Inside a milling spindle, a stack of disc springs pulls a drawbar up to hold the tool. This part passes the springs' force to the drawbar. Heights are from the top of the stack.

- Springs: 50 mm outside, 25.4 mm inside. The top one bears on this part with its inner edge.
- Drawbar: M24 x 1.5 thread from -10 to +53 mm. A 12 mm locknut goes on above this part.
- Spindle bore: 50.6 mm, ending at +15 mm. The part slides in it and steadies the drawbar's upper end.
- Tool release moves everything 10 mm down.
- Load: 20 kN clamped. The release cylinder can push 45 kN at most.
- It must be possible to hold and turn it with the springs in place.
- It turns at up to 10,000 rpm. 30 a year.

Every tool change loads this thread again, so the nut is turned from prehardened 42CrMo4 bar; no later quench can then distort it. But at about 30 HRC the bare steel is too soft for the edge of the top spring, which works on the lower face at every tool change: a seat for disc springs needs at least 55 HRC. So the finished nut is nitrided to at least 600 HV, about 55 HRC, and 0.3 mm deep, which needs no quench. Its thread is masked to stay tough, but the mask ends at the chamfer, because the spring bears just outside it. Nitriding swells the outside by about 0.01 mm a side, so that is turned 0.02 mm under its finished size.

Its outside is 50.5 mm. That leaves 0.05 mm a side in the bore, close enough to guide the drawbar. Between its chamfers the lower face is flat from 25 to 49.5 mm across, which takes the top spring's inner edge. It is 30 mm long: half stays in the bore as a guide and half stands above the shaft. With the 12 mm locknut it still ends below the top of the thread.

Taking half the thread's cylinder as metal, 45,000 / (π x 24 x 29 / 2) = 41 MPa in shear.

Two opposite holes, 6 mm across and 7 mm deep, take a hook spanner. They sit at +23 mm, 8 mm above the end of the spindle, where the spanner can reach.

The model, in build123d:

```python
"""Drawbar nut. z = 0 is the gauge line at the spindle's nose; the top of the spring stack is at z = 480."""

from build123d import *

SPRING_BORE = 50.6
SPRING_Z = (202, 480)
PITCH = {3: 0.5, 4: 0.7, 5: 0.8, 6: 1, 8: 1.25, 10: 1.5, 12: 1.75, 14: 2, 16: 2, 20: 2.5, 24: 3}
TAP_DRILL = {3: 2.5, 4: 3.3, 5: 4.2, 6: 5, 8: 6.8, 10: 8.5, 12: 10.2, 14: 12, 16: 14, 20: 17.5, 24: 21}
UP, DOWN, LEFT, RIGHT, FRONT, BACK = (Vector(v) for v in ((0, 0, 1), (0, 0, -1), (-1, 0, 0), (1, 0, 0), (0, -1, 0), (0, 1, 0)))
CUT = Mode.SUBTRACT


def outline(points):
    """A sketch through (u, v) or (u, v, radius)."""
    with BuildSketch() as sketch:
        Polygon(*[p[:2] for p in points], align=None)
        for u, v, r in (p for p in points if len(p) > 2 and p[2]):
            fillet(sketch.vertices().sort_by_distance((u, v, 0))[0], r)
    return sketch.sketch


def turned(profile, mode=Mode.ADD):
    """Revolves (diameter, z) about z."""
    return revolve(Plane.XZ * outline([(d / 2, z) for d, z in profile]), Axis.Z, mode=mode)


def bush(bore, d, z, edge=0.5):
    """The profile of a ring with chamfered edges."""
    return [(bore + 2 * edge, z[0]), (d - 2 * edge, z[0]), (d, z[0] + edge), (d, z[1] - edge), (d - 2 * edge, z[1]), (bore + 2 * edge, z[1]), (bore, z[1] - edge), (bore, z[0] + edge)]


HOLES = []  # a list of the drilled holes


def drill(seats, way, d, depth, tap=0, fine=0, ream=False):
    """Holes drilled from the side way; with tap, the thread runs to depth and the core two pitches on. fine: a fine pitch."""
    core, end = (d - fine if fine else TAP_DRILL[d], depth + 2 * PITCH[d]) if tap else (d, depth)
    with BuildPart() as tool:
        turned([(0, 0), (d, 0), (d, -depth), *[(core, -depth), (core, -end)] * bool(tap), (0, -end - 0.3 * core)])
    add([Plane(s, z_dir=way).location * tool.part for s in seats], mode=CUT)
    HOLES.extend({"at": Vector(s), "along": -way, "d": core, "depth": end, **({"tap": d, "tap_depth": depth} if tap else {}), **({"pitch": fine} if fine else {}), **({"ream": d} if ream else {})} for s in seats)


DRAWBAR_NUT_Z = (SPRING_Z[1], SPRING_Z[1] + 30)
# Finished sizes. It is nitrided to 600 HV, 0.3 deep, with its thread masked, as the top spring's edge works on its lower face
DRAWBAR_NUT = bush(24, SPRING_BORE - 0.1, DRAWBAR_NUT_Z)

with BuildPart() as nut:
    turned(DRAWBAR_NUT)
    for way in (LEFT, RIGHT):  # for a hook spanner
        drill([way * SPRING_BORE / 2 + UP * (DRAWBAR_NUT_Z[1] - 7)], way, 6, 7)

result = nut.part
```
